Hot, dry chips fly off the hob of a gear hobbing machine. Behind it, on a vertical slide, a motor's plugs and cables and one guide rail need a shield. Datum: the head's swivel axis on the slide's front face; x points to the work, y to the rear, z up. Sizes in mm.

- To be shielded from the work's side: plugs that leave the motor at y -310 toward the front, at z 630 and 696; the rail, y -343 to -297, where it stands bare above the slide's top at z 300.
- Support: a pad on the slide, its face at x 28, y -334 to -306, z 190 to 300.
- The swivelling head sweeps past at x 39.
- A clamp ring round the swivel axis, 580 across, stands 36 proud of the slide.
- The slide moves 250 up and down at 7.5 m/min.
- Yearly quantity 60.

The shield has to reach 490 mm above its only support, in a gap of 39 mm behind a swinging head. A flat sheet of 2 mm would flutter, so its front edge is bent back into a 30 mm lip. The lip alone has 2 x 30³/12 = 4,500 mm⁴ against 131 mm⁴ for the flat sheet. It also closes the front side toward the slide.

The sheet is DC01, laser cut, bent once and powder coated. It spans y -470 to -270 and z 150 to 790 mm, past the rail on both sides and above the upper plug. Its upper front corner is cut at a slant.

The lower edge stops at z 150, where the nearest corner is 309 mm from the swivel axis. The clamp ring ends at 290 mm.

Two M6 button-head screws, 70 mm apart, hold about 0.14 m² x 15.7 kg/m² = 2.2 kg. Their heads are 3.3 mm high and end at x 33.3 mm, clear of the head.

The part in build123d (millimetres):

```python
"""Slide cover, drawn in the machine's frame: the brief's datum lies at x -365, y 0, z 1160."""

from functools import cache
from typing import NamedTuple
from build123d import *

LEFT = (-1, 0, 0)
RIGHT = (1, 0, 0)
FRONT = (0, -1, 0)
REAR = (0, 1, 0)
UP = (0, 0, 1)
BOTH = (-1, 1)
CUT = Mode.SUBTRACT
SHEET = 2  # guards and cabinet; the inside bend radius is one thickness
HOB_Z = 1160


def at(point, way=UP, x=None):
    """A place whose z runs along way."""
    return Plane(point, x or (REAR if way[0] in BOTH else RIGHT), way).location


def bores(holes):
    """Several holes at once, each (place, diameter, length) along the z of its place."""
    add([Solid.make_cylinder(d / 2, length, Plane(place)) for place, d, length in holes], mode=CUT)


def turned(profile, place=Location(), mode=Mode.ADD):
    """An outline of (radius, z), revolved about the z of place."""
    with BuildSketch(Plane(place * Plane.XZ.location), mode=Mode.PRIVATE) as half:
        Polygon(*profile, align=None)
    revolve(half.sketch, Axis(place), mode=mode)


def prism(axis, extent, outline, mode=Mode.ADD):
    """An outline in the other two coordinates, extruded along "x", "y" or "z"."""
    plane, way = {"x": (Plane.YZ.offset(extent[0]), RIGHT), "y": (Plane.XZ.offset(-extent[0]), REAR), "z": (Plane.XY.offset(extent[0]), UP)}[axis]
    with BuildSketch(plane, mode=Mode.PRIVATE) as section:
        if isinstance(outline, list):
            Polygon(*outline, align=None)
        else:
            add(outline)
    extrude(section.sketch, extent[1] - extent[0], dir=way, mode=mode)


def lip(a, b, out, rise, high, t=SHEET):
    """A square bend and flange on the edge a to b of a sheet's outer face: out points off the sheet, rise through it."""
    a, b = Vector(a), Vector(b)
    with BuildSketch(Plane(a, out, Vector(out).cross(Vector(rise))), mode=Mode.PRIVATE) as bend:
        with BuildLine():
            RadiusArc((0, 0), (2 * t, 2 * t), -2 * t)
            Polyline((2 * t, 2 * t), (2 * t, high), (t, high), (t, 2 * t))
            RadiusArc((t, 2 * t), (0, t), t)
            Line((0, t), (0, 0))
        make_face()
    extrude(bend.sketch, (b - a).length, dir=(b - a).normalized())


PITCH = {4: 0.7, 5: 0.8, 6: 1, 8: 1.25, 10: 1.5, 12: 1.75, 16: 2}
CLEARANCE = {4: 4.5, 5: 5.5, 6: 6.6, 8: 9, 10: 11, 12: 13.5, 16: 17.5}
COUNTERBORE = {4: 8, 5: 10, 6: 11, 8: 15, 10: 18, 12: 20, 16: 26}
CAP_HEAD = {4: (7, 3), 5: (8.5, 4), 6: (10, 5), 8: (13, 6), 10: (16, 8), 12: (18, 10), 16: (24, 14)}  # ISO 4762: diameter, key
BUTTON_HEAD = {4: (7.6, 2.5), 5: (9.5, 3), 6: (10.5, 4), 8: (14, 5)}  # ISO 7380


@cache
def make_screw(d, length, button):
    head, key = (BUTTON_HEAD if button else CAP_HEAD)[d]
    high = 0.55 * d if button else d
    crown = [(head / 2, 0.08 * d), (0.43 * head, 0.3 * d), (0.22 * head, high)] if button else [(head / 2, 0.9 * d), (head / 2 - 0.1 * d, d)]
    with BuildPart() as screw:
        turned([(0, -length), (0.4 * d, -length), (d / 2, 0.1 * d - length), (d / 2, 0), (head / 2, 0), *crown, (0, high)])
        with BuildSketch(Plane.XY.offset(high)):
            RegularPolygon(key / 2, 6, major_radius=False)
        extrude(amount=-0.55 * high, mode=CUT)
    return screw.part


class Screws(NamedTuple):
    d: int
    length: float
    grip: float  # from under the head to the tapped piece
    seats: list  # under the heads, z pointing out
    sink: float = 0  # depth of the counterbore
    button: bool = False
    frame: Location = Location()

    def name(self):
        return f"{'ISO7380' if self.button else 'ISO4762'} M{self.d}x{self.length}"

    def piece(self):
        return f"{'Button' if self.button else 'Cap'} screw M{self.d}x{self.length}"

    def tapped(self):
        """The depth of its holes in the tapped piece."""
        return self.length - self.grip + 3 * PITCH[self.d]

    def placed(self, place):
        return self._replace(seats=[place * seat for seat in self.seats])

    def copies(self):
        return [self.frame * seat * make_screw(self.d, self.length, self.button) for seat in self.seats]


def seats(way, xs, ys, zs):
    """Screw seats at every combination of the coordinates, each one number or several."""
    xs, ys, zs = (v if isinstance(v, (list, tuple)) else [v] for v in (xs, ys, zs))
    return [at((x, y, z), way) for x in xs for y in ys for z in zs]


def sheet_screws(places, grip=SHEET, d=5):
    """Button heads into tapped tube or sheet."""
    return Screws(d, next(n for n in (10, 16, 20, 30) if n >= grip + 1.2 * d), grip, places, button=True)


def clear(*patterns):
    bores([(seat * Pos(0, 0, -p.grip), CLEARANCE[p.d], p.grip) for p in patterns for seat in p.seats] + [(seat, COUNTERBORE[p.d], p.sink) for p in patterns if p.sink for seat in p.seats])


SLIDE_COVER_X, SLIDE_COVER_Y, SLIDE_COVER_Z = -335, (-470, -270), (1310, 1950)
SLIDE_COVER_SCREWS = sheet_screws(seats(RIGHT, SLIDE_COVER_X, -320, (HOB_Z + 210, HOB_Z + 280)), d=6)

(near, far), (low, top) = SLIDE_COVER_Y, SLIDE_COVER_Z
with BuildPart() as cover:
    prism("x", (SLIDE_COVER_X - SHEET, SLIDE_COVER_X), [(near + 2 * SHEET, low), (far, low), (far, top), (near + 105, top), (near + 2 * SHEET, top - 50)])
    lip((SLIDE_COVER_X, near + 2 * SHEET, low), (SLIDE_COVER_X, near + 2 * SHEET, top - 50), FRONT, LEFT, 30)
    clear(SLIDE_COVER_SCREWS)

result = cover.part
```
